The switchgear of a battery tower's control unit is built on a loose steel plate, which is then screwed into the case. Two of these parts, on the case's floor, receive it.

- The floor is flat 1.5 mm steel, with no holes available for screws from below.
- The plate's underside must lie 12.5 mm above the floor, because studs project under it.
- Each part receives two M6 × 10 screws from above, 170 mm apart, through the 1.5 mm plate.
- The screws must not touch the floor.
- Plate and switchgear weigh about 5 kg and travel by road in the case.
- The screws are undone whenever the switchgear is serviced, so the threads must last.
- 4,000 a year.

A channel with its open side down gives a flat seat at the right height and two long edges to weld to the floor.

I stamp it from 3 mm DC01, 24.5 mm wide and 12.5 mm high. The thickness is there for the threads: collars drawn 2.6 mm below the sheet give 5.6 mm of M6, almost one diameter, without a weld nut.

The screws reach 8.5 mm below the seat and end 4 mm above the floor. Inside, the legs are 18.5 mm apart, so the 9 mm collars fit between them.

The rail is 280 mm long and runs 55 mm past each thread. That spreads the load along the thin floor and stiffens it. It is welded in and powder coated with the case, with the threads kept bare.

The part in FreeCAD (millimetres):

```python
"""Support rail."""

import FreeCAD as App
import Part
from FreeCAD import Vector

SIDES = (1, -1)
RAIL_T = 3
COLLAR_H = 2.6  # as high as the hole's metal gives
ROW_Y = 85
RAIL_W = 24.5
RAIL_R = 1.5
SUPPORT_RAIL_H, SUPPORT_RAIL_L = 12.5, 280
THREAD_D = 6


def rounded_block(width, length, high, r):
    """A block standing on z = 0, its two long top edges rounded."""
    block = Part.makeBox(width, length, high, Vector(-width / 2, -length / 2, 0))
    edges = [e for e in block.Edges
             if abs(e.CenterOfMass.z - high) < 1e-6 and abs(abs(e.CenterOfMass.x) - width / 2) < 1e-6]
    return block.makeFillet(r, edges)


# The channel, bent with inner radius RAIL_R
inner_h = SUPPORT_RAIL_H - RAIL_T
outer = rounded_block(RAIL_W, SUPPORT_RAIL_L, SUPPORT_RAIL_H, RAIL_R + RAIL_T)
inner = rounded_block(RAIL_W - 2 * RAIL_T, SUPPORT_RAIL_L, inner_h, RAIL_R)
rail = outer.cut(inner)

# Tapped holes, their collars drawn out below the sheet
end = inner_h - COLLAR_H
places = [Vector(0, s * ROW_Y, end) for s in SIDES]
collars = [Part.makeCylinder((THREAD_D + RAIL_T) / 2, COLLAR_H, p) for p in places]
holes = [Part.makeCylinder(THREAD_D / 2, SUPPORT_RAIL_H - end, p) for p in places]
rail = rail.multiFuse(collars).cut(holes).removeSplitter()

result = rail
Part.show(result)
```
